Water leaves a pool cleaner's working chamber through this cap, which also locks the hose swivel. Take z from the chamber's rim and x, y from the drive shaft's middle. The chamber is 60 by 102 mm inside and 64 by 107 mm outside; a 19 mm pivot tube lies across it at z 0. At the same height the 6 mm drive shaft leaves through the wall at -x, and a moving 14.2 mm hub through the wall at +x. The swivel's 44 mm stem enters at y 7.5 with two lugs, 10 mm wide and 48.8 mm across, whose upper faces stop at z 44.45 after a quarter turn. They may pull up with 100 N. A cover above has a 56.6 mm hole, its underside at z 44.6 and its top, on which the swivel's flange sits, at z 48.5. The body offers 6.2 mm holes at (40, -44) and (-40, 44), and slots with a catch at z -11.5 at (40, 44) and (-40, -44). A 6 mm idler shaft at y -26.25, z 0 must be held down at x 53, and its gears, 42 mm across, covered. Underwater, shaded; 30,000 a year.

The cap is a moulded ABS funnel with 2.4 mm walls, from the chamber's rectangle to a round neck of 56 mm. The neck enters the cover's hole and ends 1.3 mm below its top, clear of the swivel's flange; a 61 mm shoulder stops under the cover. The 100 N on the swivel goes straight into the cover, so the clips only have to hold the cap on.

Two tapered pegs on one diagonal locate it, and two sprung clips on the other hold it, with 0.25 mm of play behind the barbs. Two tongues enter the chamber by 2.5 mm.

The lugs turn under a ledge 2.5 mm thick. Each comes to rest between a fixed stop and a detent 0.95 mm high on an arm slit from the ledge. The detent's ramp is 25° going in and 55° coming out, so locking is easier than release. A quarter-barrel hood of 25 mm radius covers the gears, and a finger inside it holds the idler shaft down.

CAD program (build123d, mm):

```python
"""Chamber cap. Closes the chamber, holds the short shaft down and takes the swivel's bayonet. z = 0 lies on the chamber's rim."""

import math
from build123d import *

DRAFT = 0.75
SLOPE = math.tan(math.radians(DRAFT))
CUT = Mode.SUBTRACT
LATCH_PLAY = 0.25  # behind each barb and bayonet lug
NECK_D = 56
SEAT_UNDER_Z = 119.6
AXIS_Y = -7.5
AXIS_Z = 75
SHAFT_D = 6
BODY_Y = 54
BODY_WALL = 2.5
BUTTON_Z = 21
FLOOR_UNDER = 22.5
FLOOR_Z = 25
CHAMBER_X = 29.3
CHAMBER_Y = 50.5
CHAMBER_OUT_X = 32.8
FLOOR_MID = (FLOOR_UNDER + FLOOR_Z) / 2
LUG_X, LUG_Y, LUG_W, PEG_LUG_TOP, CLIP_LUG_TOP, PEG_D = 40, 44, 16, 71, 66, 5.6
PEG_LUGS = [(LUG_X, -LUG_Y), (-LUG_X, LUG_Y)]
DISC_HUB_D = 14.2
MODULE = 1.25
WHEEL_TEETH = 32
PINION_TEETH = 10
CENTRES = MODULE * (WHEEL_TEETH + PINION_TEETH) / 2
CRADLE_X = 53.4
CAP_WALL, CAP_EAVES, CAP_NECK_Z, CAP_SHOULDER_D, CAP_TOP, CAP_LEDGE = 2.4, 87, 111, 61, 122.2, 2.5
CAP_X = 32.6
DETENT_H, DETENT_RAMPS, DETENT_ROOT, DETENT_SLIT = 0.95, (55, 25), 54, 1.2  # ramps out and in; the angle at which its arm ends
CLIP_X, CLIP_T, CLIP_W, CLIP_BARB, HOOD_R, HOOD_END = 42, 1.6, 6.5, 0.7, 25, 78
STEM_R = 22
BAYONET_R = 24.4
BAYONET_W = 10


def drafted(rise):
    return abs(rise) * SLOPE


def polar(r, degrees):
    return r * math.cos(math.radians(degrees)), r * math.sin(math.radians(degrees))


def pad(x, y, w, d, z0, z1, r=0.0, taper=1, mode=Mode.ADD):
    """A block that is w by d at z0 and narrows toward z1 by the draft (taper -1: it widens)."""
    ends = []
    for z, less in ((z0, 0), (z1, taper * drafted(z1 - z0))):
        with BuildSketch(Plane.XY.offset(z)) as end:
            with Locations((x, y)):
                RectangleRounded(w - 2 * less, d - 2 * less, max(r - less, 0.3)) if r else Rectangle(w - 2 * less, d - 2 * less)
        ends.append(end.sketch)
    return loft(ends, ruled=True, mode=mode)


def peg(x, y, d, z0, z1, taper=1, mode=Mode.ADD):
    """A round boss or hole that is d across at z0 and narrows toward z1 by the draft."""
    with BuildSketch(Plane((x, y, 0), (1, 0, 0), (0, -1, 0))) as half:
        Polygon((0, z0), (d / 2, z0), (d / 2 - taper * drafted(z1 - z0), z1), (0, z1), align=None)
    return revolve(half.sketch, Axis((x, y, 0), (0, 0, 1)), mode=mode)


def profile(points, plane=Plane.XZ):
    """A closed outline; a point with four numbers is an arc through the first two to the last two."""
    with BuildSketch(plane) as outline:
        with BuildLine():
            here = points[0]
            for p in [*points[1:], points[0]]:
                if len(p) == 4:
                    ThreePointArc(here, p[:2], p[2:])
                elif math.dist(here, p) > 1e-6:
                    Line(here, p)
                here = p[-2:]
        make_face()
    return outline.sketch


def cap_hood(wall):
    """The cap's funnel from the chamber's rim to the neck; with a wall, the room in it."""
    x, y = CAP_X - wall, BODY_Y - drafted(AXIS_Z - BUTTON_Z) - wall
    neck = CAP_SHOULDER_D + 0.8 - 2 * wall
    with BuildPart() as hood:
        for z, middle, w, d, r in ((0, 0, 2 * x, 2 * y, 4.4 - wall), (CAP_EAVES - AXIS_Z - wall / 2, 0, 2 * x - 0.3, 2 * y - 0.3, 4.4 - wall), (CAP_NECK_Z - AXIS_Z - wall / 2, -AXIS_Y, neck, neck, neck / 2 - 0.6)):
            with BuildSketch(Plane.XY.offset(z)):
                with Locations((0, middle)):
                    RectangleRounded(w, d, r)
        loft(ruled=True)
    return hood.part


def idler_hood(r, x0, x1, low=0.0):
    """A quarter barrel over the idlers."""
    arc = [(y - CENTRES, z) for y, z in (polar(r, a) for a in (178, 131, 84))]
    rear = polar(HOOD_R - CAP_WALL, 84)[0] - CENTRES
    with BuildPart() as barrel:
        extrude(profile([(arc[0][0] - 0.03, low), arc[0], (*arc[1], rear, arc[2][1]), (rear, low)], Plane.YZ.offset(x0)), x1 - x0, dir=(1, 0, 0))
        pad((x0 + x1) / 2, -CENTRES, x1 - x0, 3 * r, low, r + 1, mode=Mode.INTERSECT)
    return barrel.part


CLIP_CATCH = CLIP_LUG_TOP - BODY_WALL - LATCH_PLAY - AXIS_Z

neck, top, ledge = -AXIS_Y, CAP_TOP - AXIS_Z, CAP_TOP - CAP_LEDGE - AXIS_Z
tongue = CHAMBER_Y + drafted(AXIS_Z - FLOOR_MID) - 0.9  # two tongues enter the chamber
shoulder, span = SEAT_UNDER_Z - 0.1 - AXIS_Z, math.degrees(BAYONET_W / BAYONET_R)
with BuildPart() as cap:
    add(idler_hood(HOOD_R, CHAMBER_X + 0.3, HOOD_END))
    add(idler_hood(HOOD_R - CAP_WALL, CHAMBER_OUT_X - 0.5, HOOD_END + 1, -1), mode=CUT)
    pad(CRADLE_X + 1, -CENTRES - 1.5, 2.8, 6.6, -1, HOOD_R - 1.6, taper=-1)
    extrude(profile([(-CENTRES - SHAFT_D / 2 - 0.5, -1), (-CENTRES - SHAFT_D / 2 - 0.05, 0), (-CENTRES, SHAFT_D / 2 + 0.05, -CENTRES + SHAFT_D / 2 + 0.05, 0), (-CENTRES + SHAFT_D / 2 + 0.05, -1)], Plane.YZ.offset(CRADLE_X)), 4, both=True, mode=CUT)
    add(cap_hood(0))
    peg(0, neck, CAP_SHOULDER_D, CAP_NECK_Z - AXIS_Z - 1, shoulder)
    peg(0, neck, NECK_D, shoulder, top)
    # Two pegs locate it, two clips hold it
    x, y = PEG_LUGS[1]
    pad(x + 0.5, y, LUG_W + 1, LUG_W - 1, 0, 9, r=1.5)
    pad(x, y, LUG_W - 4.4, LUG_W - 5.4, 0, 9 - CAP_WALL, r=1, mode=CUT)
    peg(*PEG_LUGS[0], PEG_D + 0.4, 12, HOOD_R - 4)
    for (x, y), root in zip(PEG_LUGS, (12, 8)):
        peg(x, y, PEG_D + 0.4, root, PEG_LUG_TOP - AXIS_Z - 4)
        peg(x, y, PEG_D - 3.2, PEG_LUG_TOP - AXIS_Z - 4, HOOD_R, taper=-1, mode=CUT)
    with BuildPart(mode=Mode.PRIVATE) as clip:
        extrude(profile([
            (CHAMBER_X + 1.5, 0), (CLIP_X - CLIP_T - 0.2, 0), (CLIP_X - CLIP_T + 0.2, CLIP_CATCH - 3), (CLIP_X - 0.5, CLIP_CATCH - 3), (CLIP_X + CLIP_BARB, CLIP_CATCH - 0.4),
            (CLIP_X + CLIP_BARB, CLIP_CATCH), (CLIP_X, CLIP_CATCH), (CLIP_X - 0.3, 11), (CLIP_X - 2.4, 11), (CLIP_X - 2.9, CAP_WALL), (CHAMBER_X + 1.5, CAP_WALL)],
            Plane.XZ.offset(-LUG_Y)), CLIP_W / 2, both=True)
    add([clip.part, clip.part.rotate(Axis.Z, 180)])
    with BuildPart(mode=CUT):
        add(cap_hood(CAP_WALL))
        for y in (-tongue, tongue):
            pad(0, y + math.copysign(1, y), 2 * CHAMBER_X - 6, 3.5, 0, CAP_EAVES - AXIS_Z + 6, taper=-1, mode=CUT)
    for y in (-tongue, tongue):
        pad(0, y, 2 * CHAMBER_X - 6, 1.5, 0, -2.5)
    peg(0, neck, CAP_SHOULDER_D - 2 * CAP_WALL - 1, CAP_NECK_Z - AXIS_Z - 3, shoulder - CAP_WALL, mode=CUT)
    peg(0, neck, 2 * BAYONET_R + 1.4, shoulder - CAP_WALL - 1, ledge, mode=CUT)
    with BuildSketch(Plane.XY.offset(ledge)):
        with Locations((0, neck)):
            Circle(BAYONET_R + 0.4)
            Rectangle(BAYONET_W + 1.5, 3 * BAYONET_R, mode=Mode.INTERSECT)
            Circle(STEM_R + 0.2)
    extrude(amount=CAP_LEDGE, mode=CUT)
    # Each bayonet lug comes to rest between a stop and a ramped detent, whose spring arm is slit from the ledge
    bayonet, arm, rest = Axis((0, neck, 0), (0, 0, 1)), BAYONET_R + 0.3, neck + BAYONET_W / 2 + 0.05
    ring = lambda r0, r1, z0, z1: profile([(r0, z0), (r1, z0), (r1, z1), (r0, z1)], Plane.XZ.offset(-neck))
    leave, enter = (DETENT_H / math.tan(math.radians(ramp)) for ramp in DETENT_RAMPS)
    with BuildPart(mode=Mode.PRIVATE) as detent:
        revolve(ring(STEM_R + 0.3, arm - 0.1, ledge - DETENT_H, top), bayonet, DETENT_ROOT)
        ramps = profile([(rest, ledge), (rest + leave, ledge - DETENT_H), (rest + leave + 0.5, ledge - DETENT_H), (rest + leave + 0.5 + enter, ledge)], Plane.YZ)
        extrude(ramps, NECK_D, dir=(1, 0, 0), mode=Mode.INTERSECT)
    with BuildPart(mode=Mode.PRIVATE) as slits:
        revolve(ring(arm, arm + DETENT_SLIT, ledge, top).rotate(bayonet, span / 2 - 2.5), bayonet, DETENT_ROOT - span / 2 + 2.5)
        pad(arm - 2, rest - DETENT_SLIT / 2, 4.6, DETENT_SLIT, ledge, top, taper=0)
    for turn in (0, 180):
        revolve(ring(STEM_R + 0.6, BAYONET_R + 1, ledge - 2.4, ledge + 0.5).rotate(bayonet, turn - span / 2 - 8.6), bayonet, 7)
        add(slits.part.rotate(bayonet, turn), mode=CUT)
        add(detent.part.rotate(bayonet, turn))
    for x, d in ((-CHAMBER_X - 1, SHAFT_D + 1), (CHAMBER_X + 1, DISC_HUB_D + 0.8)):
        with Locations((x, 0, 0)):
            Cylinder(d / 2, 6, rotation=(0, 90, 0), mode=CUT)

result = cap.part
```
